- Carries the outer link of a small robot joint, and measures the torque that passes through it.
- Datum: the joint's axis and the middle of the gap between the links, z outward.
- Output hub: face at z 15.85, pilot 14.98 across and 2 high, four M3 threads on a 22 circle at 45°. A slip ring 12.5 across comes up through its middle.
- A ring 30 to 33 across, its top at z 16, must be pressed down to clamp the output bearing.
- Standing parts underneath: 49 across, with screw heads on a 45 circle up to z 15.5.
- Outer link: bore 58.04 from z 0.5 to 12, then 54.04; four radial M3 screws at z 6, at 45° and every 90°.
- Torque: 3.6 N m rated, 7 N m peak.
- Signal: at least 600 millionths of strain at rated torque, under foil gauges 2 × 3 mm.
- 15 a year.

The signal asks for a soft path in torsion, and the link's weight asks for a stiff one in tilt. Eight slender spokes give both: 1 mm wide round the axis and 3.5 mm deep along it.

They run from 17 mm radius, just outside the clamped ring, to 24.5 mm. At 3.6 N m each carries 3600 / (8 × 20.75) = 22 N. The bending moment changes sign about halfway along. The gauge's middle is 1.25 mm from that point, so it sees 27 N mm on 0.58 mm³. That is 46 MPa, or about 650 millionths. At 7 N m the root would see about 270 MPa even without its 1.5 mm fillets, far under the yield of aluminium 7075-T6.

The flange is turned, and the windows between the spokes are milled. Its 15 mm bore centres on the pilot. The web starts at z 16 and so presses the ring before it meets the hub. A 1.5 mm skirt, 50 mm inside, leads down to the link's 58 mm seat, which is 4 mm thick for the radial threads.

The model, in CadQuery:

```python
"""Small torque flange."""

import math
import cadquery as cq

JOINT_GAP = 0.5
COLLAR = 12
LEDGE = 2
SEAT_SCREW_Z, SEAT_SCREW_ANGLES = 6, (45, 135, 225, 315)
SEAT, NOSE, CROSS = 58, 49, 30
FLANGE_PCD, BEVEL, SCREWS, SPOKE = 22, 0.8, 4, 1
FLANGE_WEB = (16, 19.5)
SPOKES, SPOKE_ROOT, SPOKE_FILLET = 8, 2, 1.5                     # they begin so far outside the output bearing's bore
PILOT_D = 15


def broken(corners):
    """A closed outline with each corner (a, b, c) chamfered by c."""
    points = []
    for before, here, after in zip(corners[-1:] + corners[:-1], corners, corners[1:] + corners[:1]):
        for other in (before, after) if len(here) > 2 else (None,):
            share = here[2] / math.dist(here[:2], other[:2]) if other else 0
            points.append(tuple(here[i] + share * (other[i] - here[i]) if other else here[i] for i in (0, 1)))
    return points


def polar(radius, angle):
    return radius * math.cos(angle), radius * math.sin(angle)


def spoke_window():
    """The opening between the first two spokes."""
    root, rim = CROSS / 2 + SPOKE_ROOT, NOSE / 2
    pitch = 2 * math.pi / SPOKES
    at_root, at_rim = math.asin(SPOKE / 2 / root), math.asin(SPOKE / 2 / rim)
    return (
        cq.Workplane("XY", origin=(0, 0, FLANGE_WEB[0]))
        .moveTo(*polar(root, at_root))
        .lineTo(*polar(rim, at_rim))
        .threePointArc(polar(rim, pitch / 2), polar(rim, pitch - at_rim))
        .lineTo(*polar(root, pitch - at_root))
        .threePointArc(polar(root, pitch / 2), polar(root, at_root))
        .close()
        .extrude(thick)
        .edges("|Z")
        .fillet(SPOKE_FILLET)
    )


inside = NOSE / 2 + 0.5
thick = FLANGE_WEB[1] - FLANGE_WEB[0]

# The seat for the outer link's shell, on a web that is opened to slender spokes.
section = [
    (inside, JOINT_GAP, 0.3),
    (SEAT / 2, JOINT_GAP, 0.3),
    (SEAT / 2, COLLAR, 0.4),
    (SEAT / 2 - LEDGE - 0.5, COLLAR),
    (inside + 1.5, FLANGE_WEB[1], BEVEL),
    (PILOT_D / 2, FLANGE_WEB[1], 0.5),
    (PILOT_D / 2, FLANGE_WEB[0], 0.3),
    (inside, FLANGE_WEB[0]),
]
flange = cq.Workplane("XZ").polyline(broken(section)).close().revolve(360, (0, 0), (0, 1))

window = spoke_window()
for k in range(SPOKES):
    flange = flange.cut(window.rotate((0, 0, 0), (0, 0, 1), 360 * k / SPOKES))

# flange screws
flange = flange.cut(
    cq.Workplane("XY", origin=(0, 0, FLANGE_WEB[0] - 1))
    .polarArray(FLANGE_PCD / 2, 180 / SCREWS, 360, SCREWS)
    .circle(3.2 / 2)
    .extrude(thick + 2)
)

# radial taps for the seat screws
tap = (
    cq.Workplane("YZ", origin=(inside - 0.5, 0, SEAT_SCREW_Z))
    .circle(3 / 2)
    .extrude(SEAT / 2 - inside + 1.5)
)
for angle in SEAT_SCREW_ANGLES:
    flange = flange.cut(tap.rotate((0, 0, 0), (0, 0, 1), angle))

result = flange
```
